We need a left-handed propeller for a small underwater vehicle that cruises at 1 m/s. It runs at 3,000 rpm in both directions inside a duct and should push about 60 N when held still, for no more than 0.53 N m; the motor can peak at 0.8 N m. Measured aft from the duct carrier's rear face, the shaft is 6 mm across, and a 2.5 × 16 cross pin stands at 5. A 12 mm washer and an M6 lock nut close the hub at 26. The duct's bore radius falls from 56.5 at 1 to 55 at 34. Expect sand, weed and sea water. Each vehicle has two of this hand, so 120 a year.

Twisted blades at 120 a year suit nylon powder printing in PA12: no tool, and no draft to allow for. Only the 6.05 bore is reamed.

Four blades reach radius 53.5, about 2.4 short of the duct. Their 48 mm pitch gives 2.4 m/s at 3,000 rpm, well above cruising speed. The sections are ellipses, alike at both edges, because the propeller must also push astern. They thin from 4.4 at the root to about 2.2 at the tip. If each blade pushes 15 N at radius 37, its root at the hub sees 15 × 26 / 33 = 12 MPa.

The hub is 22 across and 24 long. A slot in its front face, 2.8 wide, drops over the cross pin, so the propeller pulls off once the nut is gone. At 0.8 N m the pin presses on the nylon with about 6 MPa.

CAD program (CadQuery, mm):

```python
"""Left propeller. z runs aft, and the duct carrier's rear face lies at z = 228."""

import math
import cadquery as cq

PROP_SEAT_D = 6
DRIVE_PIN = (2.5, 16)
DRIVE_PIN_AT = 233
DUCT = (219, 229, 262)
PROP_HUB, PROP_HUB_R, PROP_R, PROP_PITCH, BLADES = (230, 254), 11, 53.5, 48, 4
BLADE_ROWS = [(8, 17, 4.4), (20, 24, 3.8), (32, 31, 3.2), (44, 36, 2.6), (55, 34, 2.2)]  # radius, chord, thickness

PROP_BORE_D = PROP_SEAT_D + 0.05


def blade_section(hand, r, chord, thick, z):
    pitch_angle = hand * math.atan(PROP_PITCH / (2 * math.pi * r))
    return cq.Wire.makeEllipse(
        chord / 2,
        thick / 2,
        cq.Vector(r, 0, z),
        cq.Vector(1, 0, 0),
        cq.Vector(0, math.cos(pitch_angle), math.sin(pitch_angle)),
    )


def propeller(hand, bore=PROP_BORE_D):
    """Four broad blades of constant pitch; the drive pin lies in a slot of the hub."""
    middle = sum(PROP_HUB) / 2 - 1
    blade = cq.Workplane(obj=cq.Solid.makeLoft([blade_section(hand, *row, middle) for row in BLADE_ROWS]))

    part = (
        cq.Workplane("XZ")
        .polyline([
            (0, PROP_HUB[0]),
            (PROP_HUB_R - 0.5, PROP_HUB[0]),
            (PROP_HUB_R, PROP_HUB[0] + 0.5),
            (PROP_HUB_R, PROP_HUB[1] - 4),
            (PROP_HUB_R - 4, PROP_HUB[1]),
            (0, PROP_HUB[1]),
        ])
        .close()
        .revolve(360, (0, 0, 0), (0, 1, 0))
    )
    for i in range(BLADES):
        part = part.union(blade.rotate((0, 0, 0), (0, 0, 1), 45 + i * 360 / BLADES))

    centre = cq.Workplane("XY", origin=(0, 0, middle))
    part = part.intersect(centre.cylinder(DUCT[2] - DUCT[0], PROP_R))
    part = part.cut(centre.cylinder(DUCT[2] - DUCT[0], bore / 2))

    slot = (
        cq.Workplane("XY", origin=(0, 0, DRIVE_PIN_AT + DRIVE_PIN[0] / 2 - 6))
        .box(DRIVE_PIN[1] + 1, DRIVE_PIN[0] + 0.3, 6, centered=(True, True, False))
    )
    return part.cut(slot)


result = propeller(-1)
```
